Two joints of a robot arm each need a fixed, hollow pivot in one cheek, with the cables running through it. The same part must serve both. Heights are from the cheek's outer face, outward positive.

- Cheek: 5 mm thick, 44 mm bore, four M4 threads on a 53 mm circle.
- Bearing: 30 mm bore, 7 mm wide, from −14 to −7; only its inner ring may be touched.
- A 12 mm bundle of loose wires and hoses passes through and twists as the joint turns, up to 120° each way.
- A stop is screwed to the cheek beside it. Its foot begins 26 mm from the axis in one joint and 24.5 mm in the other.
- A 4 mm setting pin must pass at 27 mm radius, a quarter turn from the stop.
- Load: 6.7 kN across the bearing when the arm meets its stop.
- 2,000 a year.

The cables want a wide bore and the bearing allows 30 mm outside. I bore it to 24 mm, which leaves a 3 mm wall. At the journal's root 6,700 N × 3.5 mm bends a section of 1,565 mm³, about 15 MPa, and shears 254 mm², about 26 MPa on average. 7075 aluminium carries both easily.

Journal and pilot are turned in one chucking, so the bearing runs true to the cheek. A shoulder 33.4 mm across meets only the inner ring. The flange is 62 mm across and 3 mm thick.

The bundle rubs as it twists. The bore therefore opens like a bell, to 34 mm at the outer face, widens a little at the inner end, and is coated with PTFE. The coat must be a lacquer that cures below 120 °C: the usual baked one needs nearly 400 °C, which would soften the 7075 and could spoil the turned fits.

One side of the flange is milled flat, 24 mm from the axis. That clears the nearer stop by 0.5 mm and the other by 2 mm, so one part fits both joints. A 5 mm hole lets the setting pin through.

The model, in CadQuery:

```python
"""Arm trunnion."""

import cadquery as cq

SLIP = 0.04
PRESS = 0.01
LEAD_IN = 0.5
CLEARANCE = {4: 4.5}
LINK_HALF = 40
CHEEK_IN, CHEEK = 42, 5
GAUGE_PIN, GAUGE_CIRCLE, TRUNNION_FLAT = 4, 54, 24

# bearing 6806
bearing_bore, bearing_wide, bearing_shoulder = 30, 7, 33.8

# arm trunnion
d, flange, circle, screw = 62, 3, 53, 4
pilot_bore, wire_bore = 44, 24
gap = CHEEK_IN - LINK_HALF


def trunnion():
    """The joint's stop lies toward +x. The wires pass its bell-mouthed bore, which in the arm trunnion is coated with PTFE."""
    bore, pilot = wire_bore / 2, (pilot_bore - SLIP) / 2
    journal, shoulder, root = (bearing_bore + PRESS) / 2, bearing_shoulder / 2 - 0.2, -CHEEK - gap
    tip = root - bearing_wide
    profile = [
        (bore + 1, tip), (journal - LEAD_IN, tip), (journal, tip + LEAD_IN), (journal, root),
        (shoulder, root), (shoulder, -CHEEK),
        (pilot - LEAD_IN, -CHEEK), (pilot, LEAD_IN - CHEEK), (pilot, 0),
        (d / 2, 0), (d / 2, flange),
        (bore + 5, flange), (bore + 1.5, 0), (bore, -4), (bore, tip + 1),
    ]
    body = cq.Workplane("XZ").polyline(profile).close().revolve(360, (0, 0, 0), (0, 1, 0))

    # flange screws
    top = body.copyWorkplane(cq.Workplane("XY", origin=(0, 0, flange)))
    body = top.polarArray(circle / 2, 45, 360, 4).hole(CLEARANCE[screw])

    # flat for the dog
    flat = cq.Workplane("XY").box(d / 2 + 9 - TRUNNION_FLAT, d, flange + 0.5, centered=(False, True, False))
    body = body.cut(flat.translate((TRUNNION_FLAT, 0, -0.5)))

    # way for the gauge pin
    top = body.copyWorkplane(cq.Workplane("XY", origin=(0, 0, flange)))
    return top.pushPoints([(0, GAUGE_CIRCLE / 2)]).hole(GAUGE_PIN + 1)


result = trunnion()
```
